The first segment of each finger is built from two thin plates that must stay 5 mm apart, and its back is open. Fill that gap along the back with a part that can take scrapes and look well. Origin on the knuckle; X to the tip, Y to the back of the hand. Two screws pass through the plates at (20, 17) and (35.5, 19.8), with 2.4 mm holes. The drive's box has a flat nose at X 12.5, up to Y 21.6, and the finger can be knocked back 8 degrees toward it. In front, the next segment turns on (49, 17.5) with a round hub of 10 mm radius. The side covers' top edges run from Y 21.7 at X 16 to Y 26.2 at X 43. The plates carry the finger's load. 240 a year.

It is a flat spacer with a visible edge, so I cut it by laser from 5 mm 6061 plate, drill it in a jig, tumble it and anodise it. The plate's thickness is the distance that the two finger plates need.

The rear edge leans 8 degrees. When the finger is knocked fully back, that edge lies parallel to the box's nose with 0.3 mm between them. The front edge is an arc of 10.4 mm radius round the next joint, 0.4 mm clear of the hub, and its upper tip reaches over the hub to X 43, so little of the joint shows from behind.

The back stands about 0.9 mm above the covers, so a table edge scrapes metal first. The two 2.4 mm holes let the cover screws pass, and the one near the joint keeps 2 mm of metal to the arc.

The part in CadQuery (millimetres):

```python
"""Spine. The bright back of the first segment; it keeps the two plates apart."""

import math
import cadquery as cq

SEAM = 0.3  # room between the rear edge and the nose of the drive's box
FINGER_GIVE = 8  # an open finger can be knocked back so far before it meets its stop
WORM_END = 12.5
BOX_FRONT = WORM_END
WHEEL_HALF = 2.5
MIDDLE = (49, 17.5)  # middle joint
FINGER_SCREWS = [(20, 17), (35.5, 19.8)]
SEGMENT_HUB = 10

TAPPING_HOLE = 2.4


def knocked(x, y, give=FINGER_GIVE):
    """Where a point of the worm box lies in a finger that is bent back to its stop."""
    a = math.radians(-give)
    return x * math.cos(a) - y * math.sin(a), x * math.sin(a) + y * math.cos(a)


spine = (
    cq.Workplane("XY")
    .polyline([knocked(BOX_FRONT + SEAM, 15), (43, 15.5), (43, 27.1), knocked(BOX_FRONT + SEAM, 24.5)])
    .close()
    .extrude(2 * WHEEL_HALF)
    .edges("|Z")
    .edges("not >X")
    .fillet(1)
)
hub = cq.Workplane("XY").center(*MIDDLE).circle(SEGMENT_HUB + 0.4).extrude(2 * WHEEL_HALF)
screws = cq.Workplane("XY").pushPoints(FINGER_SCREWS).circle(TAPPING_HOLE / 2).extrude(2 * WHEEL_HALF)

result = spine.cut(hub).cut(screws)
```
